A drone's satellite receiver and compass sit on a small bridge, held well above the deck and away from the battery leads. Two of these supports carry it, 96 mm apart, with the bridge's underside 90 mm above the deck and an M3 screw down into each. Below the 1.5 mm deck, in line with each, stands a post with an M3 thread 9 mm deep; its lower end is out of reach once the box is closed. Receiver and bridge weigh well under 100 g, but nothing magnetic may stand beside the compass. The yearly need is 600.

Since nobody can reach under the deck, the support has to screw in from above. I turn it in one piece with its own M3 stud, 8 mm long: 1.5 mm passes the deck and 6.5 mm goes into the post below. The shoulder over the stud clamps the deck between the two.

Aluminium, 6061-T6, doesn't disturb the compass. The body is 8 mm across and 90 mm long, which leaves a broad shoulder round the stud and ample metal round the M3 thread in the top.

A round bar gives a spanner no hold, so a 3 mm cross hole, 70 mm up, takes a pin for tightening. It lies clear below the upper thread. The ends are chamfered, and the post is anodised.

The model, in CadQuery:

```python
"""Aerial post."""

import cadquery as cq

LEAD_IN, EDGE_BREAK = 0.5, 0.3
POST_D = 8
POST_THREAD = 9
MAST_H = 90
MAST_STUD = 8
TOMMY_D = 3
TOMMY_Z = 70

stud = (
    cq.Workplane("XY")
    .circle(1.5)
    .extrude(-MAST_STUD)
    .faces("<Z")
    .edges()
    .chamfer(LEAD_IN)
)
tommy = (
    cq.Workplane("XZ", origin=(0, 0, TOMMY_Z))
    .circle(TOMMY_D / 2)
    .extrude(POST_D, both=True)
)

post = (
    cq.Workplane("XY")
    .circle(POST_D / 2)
    .extrude(MAST_H)
    .edges("%CIRCLE")
    .chamfer(EDGE_BREAK)
    .union(stud)
    .faces(">Z")
    .workplane(origin=(0, 0, MAST_H))
    .hole(2 * 1.5, POST_THREAD)
    .cut(tommy)
)

result = post
```
